Six small magnetic sensors in each outdoor robotic mower need housings, which makes 300,000 a year. One design must serve every place.

1. The circuit board is 22 x 11 x 1.6 mm with 1.5 mm corner radii. Its parts are up to 1.4 mm high, all on one face, and stay 1 mm inside the edge.
2. The sensor looks through the mounting face at a magnet beyond it, so at most 1.5 mm of housing may lie between.
3. Two 2.9 mm thread-forming screws, 34 mm apart and centred on the board, hold it to a flat surface. Their heads are 5.5 mm across.
4. A 2.5 mm lead leaves the back of the board. Board and joints must survive rain and hosing.

Potting seals the board and grips its lead in one step, so the housing is simply an open cup with two ears. A lid and gasket would add two pieces to each of 300,000 sensors.

The board drops in face down onto a ledge 2.8 mm above the mounting face. A pocket below it, 1.6 mm deep, clears the components and leaves a floor of 1.2 mm in front of the sensor. The walls rise to 7 mm, which leaves 2.6 mm over the back of the board for potting.

The cup's walls are about 1.5 mm thick, with over 0.2 mm of clearance round the board. The ears are 2 mm thick, and their 3.3 mm holes lie far enough out for the screw heads to clear the cup. Overall it measures 42 x 15 mm.

It is moulded in ASA for outdoor use. Its walls have 1 degree of draft and open one way, so a plain two-plate mould makes it.

The model, in OpenSCAD:

```openscad
// Hall case. The board lies face down on its ledge, and is potted from behind together with its lead.

$fn = 96;
eps = 0.01;

SIDES = [-1, 1];
DRAFT = 1;
SMALL_CLEAR = 3.3;

// length, width, corner radius
HALL_SIZE = [42, 15, 3];
HALL_HOLES = [for (s = SIDES) [s * 17, 0]];
HALL_BOARD = [22, 11, 1.5];

HALL_FLOOR = 1.2;
HALL_EAR = 2;
HALL_LEDGE = 2.8;
HALL_TOP = 7;


// A rounded oblong from the height root to the height tip, narrowing by the draft.
// It is grown on all sides, and continues past its root by over.
module prism(size, root, tip, grow = 0, draft = DRAFT, over = 0) {
    rise = abs(tip - root);
    radius = size[2] + grow;
    translate([0, 0, root])
        mirror([0, 0, tip < root ? 1 : 0])
            hull()
                for (u = SIDES, v = SIDES)
                    translate([u * (size[0] / 2 - size[2]), v * (size[1] / 2 - size[2]), -over])
                        cylinder(h = rise + over,
                                 r1 = radius + over * tan(draft),
                                 r2 = radius - rise * tan(draft));
}

// Straight holes, open at both ends.
module holes(spots, mouth, floor, diameter) {
    for (spot = spots)
        translate([spot[0], spot[1], floor - eps])
            cylinder(h = mouth - floor + 2 * eps, d = diameter);
}

module hall_pocket() {
    prism(HALL_BOARD, HALL_TOP, HALL_LEDGE, grow = 0.3, over = eps);
}


difference() {
    union() {
        prism(HALL_SIZE, 0, HALL_EAR);
        prism(HALL_BOARD, HALL_EAR, HALL_TOP, grow = 1.8, over = eps);
    }
    hall_pocket();
    prism(HALL_BOARD, HALL_LEDGE, HALL_FLOOR, grow = -0.7, over = eps);
    holes(HALL_HOLES, HALL_EAR, 0, SMALL_CLEAR);
}
```
